Setting switches on a camera head are reached through a window in the left wall of its cast base. We need a removable cover for that window, 300 a year.

Positions are in mm from the base's rear left corner at table level.

1. The window runs from 19.5 to 35.5 forward of the rear face, and from the bottom up to 20 high.
2. The wall is 52 high and leans inward by 1°. Its top edge is rounded with a radius of 2.
3. Two M3 threads in the rear face hold the cover. They lie 8.8 in from the left wall, at heights of 16 and 36. No holes are allowed in the left wall.
4. A connector plate on the rear face begins 18.3 in from the left wall.
5. The cover must wrap the rear corner without an open gap, and take everyday knocks indoors.

Both threads are in the rear face, so the cover has to be a shell on the side wall with a tab round the corner. ABS takes knocks, and a small two-plate mould is affordable at this volume.

The shell is a wedge about 45 mm long and 49 mm high, standing 5 mm off the wall in front and 9.7 mm at the rear. Its walls are 2.5 mm thick. A 3.5 mm lip closes the rear corner over the full height. In the middle, over 34 mm, it grows into a 13 mm tab that takes both screws and still ends about 5 mm short of the connector plate.

Outer faces have 1° of draft, lip and tab 0.6°, all along one pull. The screw holes run across that pull. They are drilled in a jig afterwards, which saves a side core. A small bead runs along the wall. As the wall leans, a gap there grows to 0.9 mm at the top. At the bead's outer edge it opens to 1.3 mm, because the wall's top edge is rounded.

CAD program (CadQuery, mm):

```python
"""Side cover.

The origin lies in the plane of the left wall's foot, 60.5 forward of the rear face and 52 above the table.
y runs down; the cover is the same either way up.
"""

import cadquery as cq

M3_CLEAR = 3.4
DRAFT = 1
BASE_X = 10
BASE_L = 150.6
BASE_REAR = 60.5
BASE_LEFT = BASE_X - BASE_L / 2
SIDE_Y0, SIDE_Z0, SIDE_Z1, SIDE_R = 18.4, 1.5, 50.5, 4.5
SIDE_FRONT, SIDE_REAR = 5, 9.7  # how far the wedge stands off the wall
SIDE_WALL, SIDE_EDGE_R, SIDE_LIP, SIDE_LIP_DRAFT = 2.5, 1.5, 3.5, 0.6
SIDE_BEAD, SIDE_BEAD_H = 0.7, 1.8  # along the wall
SIDE_TAB_L, SIDE_TAB_H = 13, 34  # behind the base
SIDE_SCREWS = [(-56.5, 16), (-56.5, 36)]


def side_outline(inset):
    """The side cover on the wall. x runs to the rear, y along the height and z away from the wall."""
    rear = BASE_REAR + SIDE_WALL
    outline = (
        cq.Sketch()
        .rect(rear - SIDE_Y0 - 2 * inset, SIDE_Z1 - SIDE_Z0 - 2 * inset)
        .vertices()
        .fillet(SIDE_R - inset)
        .reset()
    )
    return cq.Workplane("XY", origin=((SIDE_Y0 + rear) / 2, (SIDE_Z0 + SIDE_Z1) / 2, 0)).placeSketch(outline)


def side_wedge(inset):
    """The side cover's wedge, inset from its outer faces."""
    slope = (SIDE_REAR - SIDE_FRONT) / (BASE_REAR + SIDE_WALL - SIDE_Y0)
    top = cq.Plane(origin=(SIDE_Y0, 0, SIDE_FRONT - inset), xDir=(1, 0, slope), normal=(-slope, 0, 1))
    above = cq.Workplane(top).rect(200, 200).extrude(20)
    return (
        side_outline(inset)
        .extrude(SIDE_REAR + 1, taper=DRAFT)
        .cut(above)
        .faces(">Z")
        .edges()
        .fillet(0.5 if inset else SIDE_EDGE_R)
    )


def side_block():
    """The wedge with its bead, which runs out at the rear corners."""
    bead = (
        side_outline(-SIDE_BEAD)
        .extrude(SIDE_BEAD_H, taper=DRAFT)
        .faces(">Z")
        .edges()
        .fillet(0.5)
        .translate((-SIDE_BEAD, 0, 0))
    )
    return bead.union(side_wedge(0))


def side_moulding():
    """The side cover before its holes are drilled."""
    cover = side_block().cut(side_wedge(SIDE_WALL))
    for height, reach in ((SIDE_Z1 - SIDE_Z0, SIDE_LIP), (SIDE_TAB_H, SIDE_TAB_L)):  # lip and tab round the rear corner
        strip = (
            cq.Workplane("XY", origin=(BASE_REAR + SIDE_WALL, (SIDE_Z0 + SIDE_Z1) / 2, 0))
            .rect(2 * SIDE_WALL, height)
            .extrude(-reach, taper=SIDE_LIP_DRAFT)
        )
        cover = cover.union(side_outline(0).extrude(-reach, taper=SIDE_LIP_DRAFT).intersect(strip))
    return cover


screw_holes = (
    cq.Workplane("YZ", origin=(BASE_REAR, 0, 0))
    .pushPoints([(z, BASE_LEFT - x) for x, z in SIDE_SCREWS])
    .circle(M3_CLEAR / 2)
    .extrude(1.5 * SIDE_WALL, both=True)
)

result = side_moulding().cut(screw_holes)
```
